- Backs the four firing springs of a toy dart launcher and ties its muzzle to its gearbox.
- Datum: launcher axis; Z = 0 at the ends of the gearbox's bosses, positive toward the muzzle.
- Gearbox: two bosses, 4.6 mm across with 1.75 mm pilots and 1 mm spigots, at radius 19.4, 100 and 280 degrees.
- Muzzle: two like bosses, but with 1.87 mm pilots, end at Z 34, at radius 12.8, 0 and 180 degrees.
- Strikers: 2.4 mm square tails at radius 10, at 45, 135, 225 and 315 degrees, sliding 5 mm. Cocked, their collars stand at Z 16.
- Springs: 5.4 mm outside, 22 free, 0.74 N/mm; each must give 6.7 N cocked, also through months of storage.
- Cam: sleeve 9.3 mm across on the axis, which needs a bearing here; ring 17.3 mm across at Z 23.5 to 30.6.
- Leaf switch behind: block at X 0 to 8, Y 14 to 20, with a 2 mm hole at (5, 17).
- Surrounding ribs: 46.2 mm circle, flat 18.6 mm from the axis at -X.
- 100,000 yearly.

Springs that stay cocked for months push this part with 4 × 6.7 = 27 N, so it should be lightly stressed and pull straight on the muzzle. It is one ABS moulding: a plate with two pillars.

The plate is 3 mm thick, which puts the spring seats 13 mm from the cocked collars: 9 × 0.74 = 6.7 N. It bends most along the line through both pillars, with 13.4 N × 7.1 mm = 95 N mm. The middle hole and the pillars' two wells leave 21 mm of width there: 95 / (21 × 3² / 6) = 3 MPa. At that stress ABS creeps little.

The pillars reach to Z 34 and are hollow. The screws go in from behind and seat near the muzzle, so standard short ones do. Pillars about 7.5 mm across clear the cam's ring by 0.4 mm.

Four holes, 2.7 mm square, guide the strikers' tails and have a lead-in on the spring side. The 9.5 mm middle hole carries the cam's sleeve.

A 2.09 mm peg grips the leaf switch, and a rib keeps it from turning. The outline fills the surrounding ribs, flat included.

CAD program (FreeCAD, mm):

```python
"""Guide plate. It seats the four springs, and its pillars take their 27 N back from the muzzle.

Z is measured from the toy's elbow: the brief's Z = 0 lies at 55 here."""

import FreeCAD as App
import Part
from FreeCAD import Vector
from math import cos, radians, sin, sqrt, tan

RIB = 1.2
DRAFT = 0.6  # ribs, bosses and bores
FRONT, BACK = 1, -1  # toward the muzzle, and toward the gearbox
SMALL_SCREW = dict(d=2.2, length=6.5, head=4.2, pilot=1.75, clear=2.4, boss=4.6, well=4.7, floor=2.4)  # all four screws of this plate
SPIGOT, LEAD_IN = 1, 0.4  # a boss's spigot enters this part by the first; the guides' lead-in is twice the second deep
BARRELS = 4
BARREL_R = 10
DRUM_R = 23
DRUM_FLAT = 18.5
DRUM_CORNER = 4
GUIDE_X = (55, 58)
CAM_SLEEVE_D = 9.4
PILLARS, PILLAR_END, LID_POSTS = ((12.8, 0), (12.8, 180)), 89, ((19.4, 100), (19.4, 280))  # tie muzzle and gearbox to the guide plate
STRIKER_BAR = 2.4


def outline(points, z=0.0, inset=0.0):
    """A closed outline through the corners (x, y) of a rectangle, drawn in by inset."""
    spots = [Vector(x, y, z) for x, y in points]
    corners = []
    for k, here in enumerate(spots):
        come = (here - spots[k - 1]).normalize()
        go = (spots[(k + 1) % len(spots)] - here).normalize()
        corners.append(here + (go - come) * inset)
    return Part.makePolygon(corners + corners[:1])


def prism(points, z0, z1, draft=DRAFT):
    """An outline extruded from z0 to z1, shrinking by draft on its way."""
    return Part.makeLoft([outline(points, z0), outline(points, z1, abs(z1 - z0) * tan(radians(draft)))], True, True)


def post(at, d, z0, z1, draft=DRAFT):
    """A round post or pin of diameter d at z0, shrinking by draft toward z1."""
    base, axis, length = Vector(*at, z0), Vector(0, 0, z1 - z0), abs(z1 - z0)
    if draft:
        return Part.makeCone(d / 2, d / 2 - length * tan(radians(draft)), length, base, axis)
    return Part.makeCylinder(d / 2, length, base, axis)


def rib(a, b, tip, root, thick=RIB):
    """A straight rib from a to b, which thickens from its tip to its root."""
    a, b = Vector(*a, 0), Vector(*b, 0)
    along = (b - a).normalize()
    side = Vector(-along.y, along.x, 0) * (thick / 2)
    return prism([(p.x, p.y) for p in (a - side, b - side, b + side, a + side)], tip, root, -DRAFT)


def polar(radius, angle):
    return radius * cos(radians(angle)), radius * sin(radians(angle))


def box_about(at, wide, high):
    x0, x1 = at[0] - wide / 2, at[0] + wide / 2
    y0, y1 = at[1] - high / 2, at[1] + high / 2
    return [(x0, y0), (x1, y0), (x1, y1), (x0, y1)]


def wells(spots, side, size):
    """For each screw: the seat of the mating boss's spigot, the clearance hole, and the well that takes head and driver."""
    return [tool.translated(Vector(*at)) for at in spots for tool in (
        post((0, 0), size["boss"] + 0.2, -0.5 * side, SPIGOT * side),
        post((0, 0), size["clear"], SPIGOT * side, size["floor"] * side, 0),
        post((0, 0), size["well"], size["floor"] * side, 60 * side, -DRAFT))]


def taper(length):
    """What draft takes off a diameter over a length."""
    return 2 * length * tan(radians(DRAFT))


def peg(d, length):
    """A peg that hangs by length below z = 0, where it has diameter d; its tip has a lead-in."""
    tip = (d - taper(length - 0.4)) / 2
    lead_in = Part.makeCone(tip - 0.3, tip, 0.4, Vector(0, 0, -length))
    shank = Part.makeCone(tip, d / 2, length - 0.4, Vector(0, 0, 0.4 - length))
    return lead_in.fuse(shank)


def drum_line(z):
    """The outline of the launcher's gearbox and guide plate: round, with a flat that keys it."""
    x = DRUM_CORNER - DRUM_FLAT
    y = sqrt((DRUM_R - DRUM_CORNER) ** 2 - x ** 2)
    ends = []
    for side in (1, -1):
        centre = Vector(x, side * y, 0)
        out = Vector(centre).normalize()
        middle = (out + Vector(-1, 0, 0)).normalize()
        ends.append([Vector(0, 0, z) + p for p in (
            out * DRUM_R, centre + middle * DRUM_CORNER, Vector(-DRUM_FLAT, side * y, 0))])
    upper, lower = ends
    return Part.Face(Part.Wire([
        Part.Arc(lower[0], Vector(DRUM_R, 0, z), upper[0]).toShape(),
        Part.Arc(*upper).toShape(),
        Part.LineSegment(upper[2], lower[2]).toShape(),
        Part.Arc(lower[2], lower[1], lower[0]).toShape(),
    ]))


BARREL_ANGLES = [45 + 360 * k / BARRELS for k in range(BARRELS)]
PILLAR_SCREWS = [(*polar(*at), PILLAR_END) for at in PILLARS]
PLATE_SCREWS = [(*polar(*at), GUIDE_X[0]) for at in LID_POSTS]
LEAF_BLOCK, LEAF_PEG = (0, 8, 14, 20), (5, 17)

guide = box_about((0, 0), STRIKER_BAR + 0.3, STRIKER_BAR + 0.3)
thickness = Vector(0, 0, GUIDE_X[1] - GUIDE_X[0])

plate = drum_line(GUIDE_X[0]).extrude(thickness)
for at in PILLAR_SCREWS:
    plate = plate.fuse(post(at[:2], SMALL_SCREW["well"] + 2.6, PILLAR_END, GUIDE_X[1], -DRAFT))

tools = [post((0, 0), CAM_SLEEVE_D + 0.1, *GUIDE_X, 0),
         *wells(PILLAR_SCREWS, BACK, SMALL_SCREW),
         *wells(PLATE_SCREWS, FRONT, SMALL_SCREW)]
for angle in BARREL_ANGLES:
    for tool in (Part.Face(outline(guide, GUIDE_X[0])).extrude(thickness),
                 prism(guide, GUIDE_X[1] - 2 * LEAD_IN, GUIDE_X[1], -25)):
        tools.append(tool.translated(Vector(BARREL_R, 0, 0)).rotated(Vector(0, 0, 0), Vector(0, 0, 1), angle))
for tool in tools:
    plate = plate.cut(tool)

plate = plate.fuse(peg(2.09, 4.5).translated(Vector(*LEAF_PEG, GUIDE_X[0])))
plate = plate.fuse(rib((LEAF_BLOCK[0] + 1, LEAF_BLOCK[3] + 0.65), (LEAF_BLOCK[1], LEAF_BLOCK[3] + 0.65), GUIDE_X[0] - 2.5, GUIDE_X[0]))

result = plate.removeSplitter()
Part.show(result)
```
